Two corners of a toy combat ring house a mallet and the finger paddle that works it. 300,000 a year, indoors. Datum: r outward along the corner's diagonal from the ring's middle, z up from the floor, mm.

- Joins two walls, 38 high, faces 242.6 and 253 from the middle, ending 155.9 from mid-side. Each end has a tapered socket, open below, 16 high, at the floor 4.2 wide at its mouth and 5.8 inside, narrowing upward at 3° a side.
- Holds a 0.6 clear sheet at r 299.8, lower edge at z 36.8.
- Mallet: 2 mm pin across r 304, z 21.5; hub 9.4 wide, arm 4.4 wide and 6 deep, resting 39° up against this part, swinging 49.5° down.
- Paddle: 2 mm pin across r 323, z 13; hub 9.4 wide, arm 6 wide, leaving outward with its top at z 16.5 at rest, and swinging 22.6° down.
- Upright return spring, 4.6 wide, 16.2 long, foot at r 315.6, z 18.6; 2 N.
- A cover from below carries the pins' lower halves; it meets this part at z 4 round its 2 mm screws, which stand at r 312, 17 either side, and reach up to z 8.5.
- An off-centre push lifts one paddle bearing with 40 N.

Both levers have to go in from below, so the corner is an open-bottomed ABS shell with skins of 1.8 mm, up to 2.3 on the ramp, injection moulded. Its back is a ramp from r 335 at the floor up to the wall's top, which makes room for two pivots one behind the other. A 14 mm wide pillar on the ramp houses the spring, with a 3.6 mm spigot to centre it.

Two inner walls carry the upper halves of the pins' bearings. At the paddle's pin they are about 1.4 mm thick after draft, so 40 N presses with 40 / (2 x 1.4) = 14 MPa, which ABS stands. Their roots are rounded with 0.9 mm.

The arm's slot is 9.8 mm wide at the floor and the paddle's 8.8. Both narrow upward at 3 degrees, so the mould's core can pass through the wall and no slide is needed. The top of the arm's slot slopes at 39 degrees and is the mallet's rest stop. Tapered tenons at both ends fill the walls' sockets with 0.2 mm of play a side.

The part in FreeCAD (millimetres):

```python
"""Hammer corner."""

import FreeCAD as App
import Part
from FreeCAD import Vector
from math import cos, degrees, radians, sqrt, tan

DRAFT = 0.6  # on every moulded face deeper than LAND
LAND = 3
SHUT = 3  # lean of the edges of an opening where steel shuts on steel
WALL_FILLET = 0.9  # inside corners, half the skin
BOTH = (1, -1)
SHIELD_AT, CORNER_CUT = 248, 72  # middle to a shield; how far the corners are cut back
DIAGONAL = (2 * SHIELD_AT - CORNER_CUT) / sqrt(2) - SHIELD_AT  # how much further out a corner stands than a side
SEAM, SEAM_GAP = 156, 0.2  # middle of a side to the seam
WALL_H, WALL_T = 38, 1.8
WALL_IN, WALL_OUT = 242.6, 253
BAND_LOW, BAND_HIGH = 14, 29
RIB_PITCH, RIB_W = 7, 4.6
RELIEF, RELIEF_RAMP = 0.25, 0.35  # how far the ribs stand out of the wall, and the width of their sloping edges
GROOVE_W, GROOVE_D = 1, 1.2
DOVETAIL = [(-1.6, -1.85), (0, -1.85), (4.2, -2.7), (4.2, 2.7), (0, 1.85), (-1.6, 1.85)]  # at its foot
DOVETAIL_H = 16
RAMP_R, RAMP_Z = 335, 7  # foot of a hammer corner's ramp
PILLAR_W, PILLAR_TOP = 14, (320.5, 36.6)
LEVER_W = 6
ARM_SLOT, PADDLE_SLOT = 9.8, 8.8  # at the floor
ARM_PIVOT, PADDLE_PIVOT = (304, 21.5), (323, 13)
ARM_REST = 39
RETURN_R = 315.6
RETURN_D = 4.6
RETURN_WIRE = 0.4
RETURN_TOP = PILLAR_TOP[1] - WALL_T
COVER_SCREWS = [(312, -17), (312, 17)]
JOURNAL = 2.15
PILOT = 1.6
UP = Vector(0, 0, 1)


def polygon(points):
    """A flat face through the points."""
    return Part.Face(Part.makePolygon([*points, points[0]]))


def drawn(points, z0, z1, draft=DRAFT):
    """An outline drawn from z0 to z1; it narrows toward z1 by the draft."""
    turn = sum(a[0] * b[1] - a[1] * b[0] for a, b in zip(points, [*points[1:], points[0]]))
    foot = [Vector(x, y, z0) for x, y in (points if turn > 0 else points[::-1])]
    count = len(foot)
    rise, inset = Vector(0, 0, z1 - z0), abs(z1 - z0) * tan(radians(draft))
    inward = []
    for k in range(count):
        way = foot[(k + 1) % count] - foot[k]
        inward.append(Vector(-way.y / way.Length, way.x / way.Length, 0))

    tips, arcs, faces = [], {}, [polygon(foot)]
    for k, point in enumerate(foot):
        before, after = inward[k - 1], inward[k]
        middle = before + after
        if before.cross(after).z > 0:
            tip = point + rise + middle * (inset / (1 + before.dot(after)))
            tips.append((tip, tip))
        else:  # the draft runs round an inside corner as a cone
            first, last = point + rise + before * inset, point + rise + after * inset
            tips.append((first, last))
            arcs[k] = Part.Arc(first, point + rise + middle * (inset / middle.Length), last).toShape()
            edge = Part.LineSegment(point, first).toShape()
            faces.append(edge.revolve(point, Vector(0, 0, -1), degrees(before.getAngle(after))))

    rim = []
    for k in range(count):
        following = (k + 1) % count
        start, end = tips[k][1], tips[following][0]
        if k in arcs:
            rim.append(arcs[k])
        rim.append(Part.LineSegment(start, end).toShape())
        faces.append(polygon([foot[k], foot[following], end, start]))
    faces.append(Part.Face(Part.Wire(rim)))
    return Part.makeSolid(Part.makeShell(faces))


def block(x0, x1, y0, y1, z0, z1, draft=DRAFT):
    return drawn([(x0, y0), (x1, y0), (x1, y1), (x0, y1)], z0, z1, draft)


def post(places, d, z0, z1):
    """Round bosses or holes from z0 to z1."""
    depth = abs(z1 - z0)
    way = Vector(0, 0, z1 - z0)
    if depth <= LAND:
        return [Part.makeCylinder(d / 2, depth, Vector(x, y, z0), way) for x, y in places]
    tip = d / 2 - depth * tan(radians(DRAFT))
    return [Part.makeCone(d / 2, tip, depth, Vector(x, y, z0), way) for x, y in places]


def eased(hollow, mouth, radius):
    """A hollow that opens at the height mouth, with its other edges rounded: they are the piece's inside corners."""
    return hollow.makeFillet(radius, [edge for edge in hollow.Edges if any(abs(v.Z - mouth) > 0.01 for v in edge.Vertexes)])


def across(points, y0, y1):
    """A side view (x, z) drawn across from y0 to y1."""
    return polygon([Vector(x, y0, z) for x, z in points]).extrude(Vector(0, y1 - y0, 0))


def wall_lines(inset=0.0):
    """The wall's inner and outer face as (distance from the middle, height); inset gives those of its hollow."""
    top = WALL_H - (GROOVE_D + 1.2) * bool(inset)
    inner = [(WALL_IN + inset, 0), (WALL_IN + 0.4 + inset, BAND_HIGH), (WALL_IN + 2.8 + 0.7 * inset, top)]
    outer = [(WALL_OUT - inset, 0), (WALL_OUT - 0.5 - inset, top - 1.5), (WALL_OUT - 2 - inset / 2, top)]
    return inner, outer


def wall_ribs(spots, face):
    """The upright ribs at the foot of an inner face that stands at x = face."""
    side = [(face + 1, RIB_W / 2 + RELIEF_RAMP), (face + 0.05, RIB_W / 2 + RELIEF_RAMP), (face - RELIEF, RIB_W / 2)]
    return [drawn([(x, y + s * v) for s in BOTH for x, v in side[::s]], 0, BAND_LOW) for y in spots]


def dovetail(side):
    """A corner's tapered tenon at one end of the wall that faces +x."""
    middle, root = (WALL_IN + WALL_OUT) / 2, SEAM + SEAM_GAP / 2
    return drawn([(middle + v, side * (root - u)) for u, v in DOVETAIL], 0, DOVETAIL_H, SHUT)


def round_corner(side, diagonal=None):
    """All that lies inside a line (distance, height) as it runs round the corner on +x."""
    sections = [(side, 45), (side, -45), (diagonal or [(r + DIAGONAL, z) for r, z in side], 0)]
    region = None
    for line, turn in sections:
        closed = [(150, line[0][1]), *line, (150, line[-1][1])]
        part = across(closed, -300, 300).rotated(Vector(0, 0, 0), UP, turn)
        region = region.common(part) if region else part
    return region


def corner_sector(inset=0.0):
    """The plan of a corner between its two seams."""
    seam = SEAM + SEAM_GAP / 2 + inset
    return block(seam, 270, seam, 270, 0, WALL_H).rotated(Vector(0, 0, 0), UP, -45)


def corner_shell(ramp, ramp_room, gap=0):
    """A corner with its hollow, dovetails, shield groove and ribs; gap keeps ribs off the middle."""
    (inner, outer), (room_in, room_out) = wall_lines(), wall_lines(WALL_T)
    shell = round_corner(outer, ramp).common(corner_sector()).cut(round_corner(inner))
    hollow = round_corner(room_out, ramp_room).common(corner_sector(WALL_T)).cut(round_corner(room_in)).removeSplitter()
    for cell in hollow.Solids:
        shell = shell.cut(eased(cell, 0, WALL_FILLET))

    groove_out, groove_in = [
        round_corner([(SHIELD_AT + s * GROOVE_W / 2, WALL_H - GROOVE_D), (SHIELD_AT + s * GROOVE_W / 2, WALL_H)])
        for s in BOTH
    ]
    shell = shell.cut(groove_out.cut(groove_in))

    extras = []
    for s in BOTH:
        ribs = wall_ribs([s * (SEAM + 4 + k * RIB_PITCH) for k in range(2)], WALL_IN)
        extras += [shape.rotated(Vector(0, 0, 0), UP, -45 * s) for shape in [dovetail(s), *ribs]]
    extras += wall_ribs([k * RIB_PITCH for k in range(-6, 7) if abs(k * RIB_PITCH) >= gap], WALL_IN + DIAGONAL)
    return shell.multiFuse(extras).removeSplitter()


def ramp_line(inset=0.0):
    top = wall_lines(inset)[1][2]
    return [(RAMP_R - inset, 0), (RAMP_R - inset - 0.4, RAMP_Z - 0.5 * inset), (top[0] + DIAGONAL + 1.5, top[1])]


def journal_line(z):
    """Side view of the walls that hold the two lever pins, closed at height z."""
    step, (first, last) = 314, (WALL_IN + DIAGONAL + 1, PADDLE_PIVOT[0] + 5)
    return [(first, z), (first, ARM_PIVOT[1]), (step - 1, ARM_PIVOT[1]), (step, PADDLE_PIVOT[1]), (last, PADDLE_PIVOT[1]), (last, z)]


def lever_pins():
    return [Part.makeCylinder(JOURNAL / 2, 15, Vector(r, -7.5, z), Vector(0, 1, 0)) for r, z in (ARM_PIVOT, PADDLE_PIVOT)]


def lever_slots():
    """The slots for the arm, which stops at the top of its slot, and for the paddle. Both widen toward the floor."""
    face, slope = WALL_IN + DIAGONAL, tan(radians(ARM_REST))

    def stop(r):
        return ARM_PIVOT[1] + (ARM_PIVOT[0] - r) * slope + LEVER_W / 2 / cos(radians(ARM_REST))

    arm = block(face - 3, face + 6, -ARM_SLOT / 2, ARM_SLOT / 2, 0, WALL_H, SHUT)
    arm = arm.common(across([(face - 4, 0), (face - 4, stop(face - 4)), (face + 4, stop(face + 4)), (face + 4, 0)], -9, 9))
    paddle = block(PADDLE_PIVOT[0] - 1, RAMP_R + 3, -PADDLE_SLOT / 2, PADDLE_SLOT / 2, 0, 19, SHUT)
    return [arm, paddle]


half, roof = PILLAR_W / 2, RETURN_TOP
corner = corner_shell(ramp_line(), ramp_line(WALL_T), gap=RIB_PITCH)

# pillar
pillar = across([(304.6, roof - 0.5), (304.6, PILLAR_TOP[1]), PILLAR_TOP, (332, RAMP_Z + 2)], -half, half)
pillar = pillar.common(block(290, 340, -half, half, RAMP_Z, WALL_H))
corner = corner.fuse(pillar)

# walls for the pins
inside = round_corner([(r + 1, z) for r, z in wall_lines(WALL_T)[1]], [(r + 0.5, z + 0.3) for r, z in ramp_line(WALL_T)])
for s in BOTH:
    wall = block(290, 340, s * 5, s * 6.9, WALL_H, 10).common(inside)
    wall = wall.cut(round_corner([(r + 1, z) for r, z in wall_lines()[0]]))
    wall = wall.cut(across(journal_line(0), -10, 10))
    corner = corner.fuse(wall)
corner = corner.removeSplitter()

# roots of the pillar and of those walls; the pillar's own sloping edges lie further out
roots = [
    edge for edge in corner.Edges
    if edge.Length > 25 and 6 < abs(edge.CenterOfMass.y) < half and edge.CenterOfMass.x < 322
]
corner = corner.makeFillet(WALL_FILLET, roots)

# room in the pillar
room = across([(305, 5), (305.5, roof), (PILLAR_TOP[0] - 1.4, roof), (331.4, 5)], -half, half)
room = room.common(block(290, 340, -5.3, 5.3, 0, WALL_H))
corner = corner.cut(eased(room.Solids[0], 5, WALL_FILLET))

for tool in lever_slots() + lever_pins():
    corner = corner.cut(tool)

# spring spigot
corner = corner.multiFuse(post([(RETURN_R, 0)], RETURN_D - 2 * RETURN_WIRE - 0.2, roof, roof - 2.5))

# screw bosses
under_ramp = round_corner(wall_lines()[1], ramp_line(1))
corner = corner.multiFuse([boss.common(under_ramp) for boss in post(COVER_SCREWS, 4.8, WALL_H, 4)])
for hole in post(COVER_SCREWS, PILOT + 0.1, 4, 12):
    corner = corner.cut(hole)

result = corner.removeSplitter()
Part.show(result)
```
